- The short arm between a lamp's wall cover and the yoke that holds its shade. The lamp's cord runs through it.
- Datum: the front of the cover's flat seat, 23 mm across.
- Behind the datum: 1.5 mm sheet with a 10.4 mm hole, then washer, earth tag and M10x1 nut, 4.2 mm together.
- 28.5 mm in front: the yoke, a 2.5 mm strip with a 10.4 mm hole, held by a hollow M10x1 screw that reaches 8.6 mm past it.
- Cover and yoke each have a 2.2 mm hole, 8.2 mm to the right of the axis, for a 2 x 8 mm spring pin.
- Cord: 6 mm, clamped by an M4 x 8 nylon grub screw that must not show from above or stand out. A bush with a 7.5 mm shank, 8 mm long, guards the cord's entry at the wall end.
- Loads: 3.5 N m twist; 30 N sideways, 215 mm in front of the datum; 100 N down, 97 mm in front of it.
- Visible, dark, indoors. 2,000 a year.

All the main faces share one axis, so the stem is turned in one piece from 11SMnPb30 free-cutting steel and blackened.

The body is 20 mm in diameter. The pins settle that: their holes, 8.2 mm off the axis, leave 0.8 mm of wall outside, and in a body under 18.4 mm they would break through. Each pin carries 3,540 / 8.2 = 432 N. The holes are 7 mm deep, so an 8 mm pin stands out into the sheet.

At the cover a 22.5 mm collar spreads the load on the seat, and an 8 mm spigot leaves thread beyond the 5.7 mm stack. At the yoke end an M10x1 thread 11 mm deep takes the screw's 8.6 mm without bottoming; the drilling goes 2 mm further for the tap.

The bore is 7.5 mm, to suit the bush. The clamping hole is underneath, 9 mm from the seat. There the 8 mm screw squeezes the cord to 5 mm and still ends 0.75 mm below the surface.

The model, in CadQuery:

```python
"""Stem."""

import cadquery as cq

REACH = 130  # wall to pivot
EDGE = 0.3
LAMP_THREAD = 10
LAMP_PITCH = 1
LAMP_HOLE = 10.4
LAMP_BORE = 7.5
CORD_SCREW = 4
PIN_D = 2
PIN_DEPTH = 7
YOKE_T = 2.5
YOKE_DEPTH = 66  # pivot to the inside of the back
STEM_D, STEM_COLLAR_D, STEM_COLLAR_L, STEM_COLLAR_R = 20, 22.5, 4, 1
STEM_SPIGOT, STEM_TAP, STEM_DRILL, STEM_SCREW_Z = 8, 11, 13, 9
KEY_R = LAMP_HOLE / 2 + 1.5 * PIN_D
PLATE_H = 33
LAMP_CORE = LAMP_THREAD - LAMP_PITCH
STEM_L = REACH - YOKE_DEPTH - YOKE_T - PLATE_H

stem = (
    cq.Workplane("XY")
    .circle(STEM_COLLAR_D / 2)
    .extrude(STEM_COLLAR_L)
    .faces(">Z")
    .edges()
    .fillet(STEM_COLLAR_R)
    .faces(">Z")
    .workplane()
    .circle(STEM_D / 2)
    .extrude(STEM_L - STEM_COLLAR_L)
    .faces("<Z or >Z")
    .edges()
    .chamfer(EDGE)
    .faces("<Z")
    .workplane()
    .circle(LAMP_THREAD / 2)  # M10x1
    .extrude(STEM_SPIGOT)
    .faces("<Z")
    .edges()
    .chamfer(LAMP_PITCH / 2)
)

stem = (
    stem.faces(">Z")
    .workplane(origin=(0, 0, STEM_L))
    .cboreHole(LAMP_BORE, LAMP_THREAD, STEM_TAP)  # M10x1
    .faces(">Z")
    .workplane(origin=(0, 0, STEM_L))
    .hole(LAMP_CORE, STEM_DRILL)
)

pin_hole = cq.Workplane("XY").center(KEY_R, 0).circle(PIN_D / 2).extrude(PIN_DEPTH)
stem = stem.cut(pin_hole).cut(pin_hole.translate((0, 0, STEM_L - PIN_DEPTH)))

# tapped for the cord screw, underneath
cord_screw = (
    cq.Workplane("XZ", origin=(0, 0, STEM_SCREW_Z))
    .circle(CORD_SCREW / 2)
    .extrude(STEM_D)
)

result = stem.cut(cord_screw)
```
